A spring-loaded follower brings a rocker switch back to its middle. Distances run from the mouth of the tube that guides it, on the tube's axis.

- Tube bore: 5.4 at the mouth, narrowing half a degree a side, 9 deep.
- Outside, a V with 30 degree ramps has its apex 3.59 beyond the mouth. The rocker turns 8 degrees each way about an axis 11.5 behind the mouth, which drives the part about 0.9 into the tube.
- Spring: 2.2 across, seated on the tube's floor, 8.8 long at rest; it presses with 5 N, rising to 6.4.
- The rocker must rest within 1 degree of the middle and never stick, also in humid air.
- V-0 plastic if plastic; 100,000 a year.

Guide length and play decide the centring, and a little play must remain when the part swells. I mould it in unfilled V-0 PBT, which slides well when greased and swells by only about 0.01 in humid air.

The body is 5.26 across and guided over 7.5 mm, with the bore's own taper so that the 0.14 play stays even. Scatter of ±0.05 on both bore and body makes that 0.04 to 0.24. Of the least play, swelling takes 0.01 and the bore's taper 0.016 at full travel, so the part stays free in humid air, by 0.014. The nose has a 1.2 radius centred 2.2 beyond the mouth. With the most play it can float 0.12 + 0.24/7.5 x 2.2 = 0.19, which is 0.8 degrees at 13.7 mm from the axis. The gate flat can add 0.18 degrees, which just keeps the limit, with 0.98 in all. Nylon would miss it: it can swell by 2.5%, or 0.13, so with scatter and the bore's taper it could stick below 0.246 of play, and at 0.25 the rocker could rest 1.02 degrees off the middle even without scatter.

A 2.6 cup, 7.3 deep, holds most of the spring and keeps it straight. Behind the part 1.5 mm is free, enough for the 0.9 of travel.

The mould parts at the shoulder behind the nose and gates there. A flat 0.6 deep down that side keeps a gate stub of up to 0.5 off the bore and leaves 0.66 of wall.

CAD program (CadQuery, mm):

```python
"""Plunger, drawn on the tube's axis: the tube's mouth is at z = -9.5 and the nose points to -z."""

from math import cos, radians, sin, tan
import cadquery as cq

DRAFT = 1
FINE_DRAFT = 0.5
TUBE_END = -9.5
TUBE_BORE, PLUNGER_PLAY = 5.4, 0.14  # the play takes the mouldings' scatter and the slight swell of PBT; wet nylon could stick
GATE_FLAT = 0.6  # deep enough for a gate's stub of 0.5
PLUNGER_D = TUBE_BORE - PLUNGER_PLAY
GATE_X = PLUNGER_D / 2 - GATE_FLAT
PLUNGER_TOP, CUP_D, CUP_FLOOR, NOSE_R, NOSE_Z = -2, 2.6, -9.3, 1.2, -11.7  # a long cup round the spring


def post(d, z_wide, z_narrow, draft=DRAFT):
    """A drafted round post, sized at its wide end."""
    r_narrow = d / 2 - abs(z_narrow - z_wide) * tan(radians(draft))
    return (
        cq.Workplane("XZ")
        .polyline([(0, z_wide), (d / 2, z_wide), (r_narrow, z_narrow), (0, z_narrow)])
        .close()
        .revolve(360, (0, 0, 0), (0, 1, 0))
    )


plunger = post(PLUNGER_D, TUBE_END, PLUNGER_TOP, FINE_DRAFT).faces(">Z").edges().chamfer(0.15)
plunger = plunger.cut(post(CUP_D, PLUNGER_TOP, CUP_FLOOR, FINE_DRAFT))

flank = (NOSE_R * cos(radians(25)), NOSE_Z - NOSE_R * sin(radians(25)))
arc_middle = (NOSE_R * cos(radians(57.5)), NOSE_Z - NOSE_R * sin(radians(57.5)))
nose = (
    cq.Workplane("XZ")
    .moveTo(0, NOSE_Z - NOSE_R)
    .lineTo(0, TUBE_END)
    .lineTo(PLUNGER_D / 2, TUBE_END)
    .lineTo(*flank)
    .threePointArc(arc_middle, (0, NOSE_Z - NOSE_R))
    .close()
    .revolve(360, (0, 0, 0), (0, 1, 0))
)
plunger = plunger.union(nose)

# A flat down one side, drafted both ways from the shoulder, keeps the gate's stub off the bore
flat = [(GATE_X - abs(z - TUBE_END) * tan(radians(FINE_DRAFT)), z) for z in (PLUNGER_TOP, TUBE_END, NOSE_Z)]
gate_side = (
    cq.Workplane("XZ")
    .polyline(flat + [(PLUNGER_D, NOSE_Z), (PLUNGER_D, PLUNGER_TOP)])
    .close()
    .extrude(PLUNGER_D / 2, both=True)
)

result = plunger.cut(gate_side)
```
